- Carries a toy quadcopter's propeller and its gear wheel. Each craft has four: 400,000 a year.
- Heights in mm from the underside of the lower bush, upward.
- Bushes: oil-soaked bronze, bore 1.5, at 0 to 2 and 5.5 to 7.5. The shaft goes in from below, through a passage 2.6 across.
- Gear wheel: bore 1.05, 3.4 long, underside at 7.65. It is pressed on from above and must never turn on the shaft.
- Propeller: bore 0.97 with a 1.04 guide below it, foot at 11.05, closed end at 16.4. It must come off by hand, and slip in a blade strike.
- Speed 11,700 rpm; torque 1.9 mN m rated, 4.9 with the motor stalled; lift 0.21 N upward.
- Runs indoors and out, without further oiling.

Everything above the lower bush goes on from the top, so the diameters step down upward: 1.46 mm in the bushes, 1.1 mm in the wheel, 1.0 mm in the propeller. A 2.2 mm head at the bottom takes the lift against the lower bush and gives the press an anvil face.

At 400,000 a year I head it from stainless wire. Several blows size the steps and form the head, with no chips and little waste.

The journal has 0.04 mm of play in the bushes. Over their 7.5 mm length, that lets a blade tip at 35 mm move by 35 x 0.04 / 7.5 = 0.19 mm.

The shoulder sets the wheel's height, with 0.15 mm of end play each way. The wheel's seat is later knurled for grip; the propeller's stays plain, so that it can slip. A stalled motor twists the 1.0 mm tip to 16 x 4.9 / (π x 1³) = 25 MPa, which is little for steel.

CAD program (build123d, mm):

```python
"""Rotor shaft, drawn from its head's underside, 0.65 mm below the lower bush.
BUSH_Z, SHAFT_TOP and the heights worked out from them count from the craft's feet, with the lower bush's underside at 16.5."""

from build123d import *

BUSH_BORE = 1.5
BUSH_L = 2
BUSH_Z = (16.5, 22)
END_PLAY = 0.15
WHEEL_Z = BUSH_Z[1] + BUSH_L + END_PLAY  # the shaft's shoulder, on which the wheel stops
WHEEL_BOSS = 0.3
WHEEL_W = 2.6
WHEEL_HUB = 0.5
HUB_FOOT = WHEEL_Z + WHEEL_BOSS + WHEEL_W + WHEEL_HUB  # the propeller stops on the wheel
SHAFT_D, SEAT_D, TIP_D, TIP_LEAD, SHAFT_TOP = BUSH_BORE - 0.04, 1.1, 1, 0.3, 32.4  # journal, the wheel's knurl, the propeller's seat
HEAD_D, HEAD_H = 2.2, 0.5  # the lift pulls it against the lower bush
SHAFT_Z = BUSH_Z[0] - END_PLAY - HEAD_H


def shaft_profile():
    """Radius and height, from the head up."""
    r, seat, tip, head = SHAFT_D / 2, SEAT_D / 2, TIP_D / 2, HEAD_D / 2
    shoulder, step, long = WHEEL_Z - SHAFT_Z, HUB_FOOT - SHAFT_Z, SHAFT_TOP - SHAFT_Z
    return [(0, 0), (head - 0.25, 0), (head, 0.2), (head, HEAD_H), (r, HEAD_H), (r, shoulder), (seat, shoulder), (seat, step - 0.2), (tip, step), (tip, long - TIP_LEAD), (tip - 0.15, long), (0, long)]


with BuildPart() as shaft:
    with BuildSketch(Plane.XZ):
        Polygon(*shaft_profile(), align=None)
    revolve(axis=Axis.Z)

result = shaft.part
```
